- One of four points by which a crane lifts the boat, with vertical slings under a spreader.
- Datum: centre of a cross tube's end face, 120 mm across.
- An M12 bolt on the tube's axis holds it against that face.
- Outside it sits a round bumper, 128 mm across, on the same bolt.
- The deck's edge stands 10 mm inboard of the tube's end face, from about 55 mm above the datum upward at the lowest of the four.
- The sling ends in a soft shackle of 8 mm rope, passed double.
- Load: 520 kg in all, on two diagonal lugs, with 1.5 for jerks: 3.8 kN each, straight up.
- Salt spray for years; 24 a year.

The lug has to bring the pull up past the bumper in the narrow space beside the deck, so it is a flat plate. It is 6 mm stainless 316, laser cut and passivated against salt.

The eye is 26 mm across, 112 mm above the bolt. Its lower edge clears the bumper by 35 mm, and the doubled rope passes with room. Across the eye the plate is 67 mm wide, which leaves 41 × 6 mm of metal, less 3 mm² at the rounded rims: 3,800 / 242 = 16 MPa. On the bolt the bearing stress is 3,800 / (12 × 6) = 53 MPa.

The lower half is a disc of the tube's own diameter, so the bolt clamps it over the whole end face. The sides taper to a rounded top. Tumbling takes the burr off the eye, but alone it would leave the rims nearly square, and the loaded rope bends round them and could be cut. So both rims are rounded to a 2 mm radius and smoothed, before the plate is passivated. The plate is weak sideways, so slings must hang from a spreader.

The model, in CadQuery:

```python
"""Lifting lug, drawn flat: the origin is the centre of the tube's end face, y is up and z points outboard."""

import cadquery as cq

TUBE_D = 120
LUG_PLATE_T = 6
LUG_RISE = 112
LUG_EYE_D, LUG_EYE_R = 26, 2  # the loaded rope bends round the eye's rims, so they are rounded

lug = (
    cq.Workplane("XY")
    .moveTo(-TUBE_D / 2, 0)
    .threePointArc((0, -TUBE_D / 2), (TUBE_D / 2, 0))
    .lineTo(TUBE_D / 2, 50)
    .lineTo(18, LUG_RISE + 36)
    .lineTo(-18, LUG_RISE + 36)
    .lineTo(-TUBE_D / 2, 50)
    .close()
    .extrude(LUG_PLATE_T)
)
lug = lug.edges("|Z").edges(">>Y[-2]").fillet(40)
lug = lug.edges("|Z").edges(">Y").fillet(24)

lug = lug.cut(cq.Workplane("XY").circle(13 / 2).extrude(LUG_PLATE_T))
lug = lug.cut(cq.Workplane("XY").center(0, LUG_RISE).circle(LUG_EYE_D / 2).extrude(LUG_PLATE_T))
lug = (
    lug.edges("%CIRCLE")
    .filter(lambda e: abs(e.radius() - LUG_EYE_D / 2) < 0.01)
    .fillet(LUG_EYE_R)
)

result = lug
```
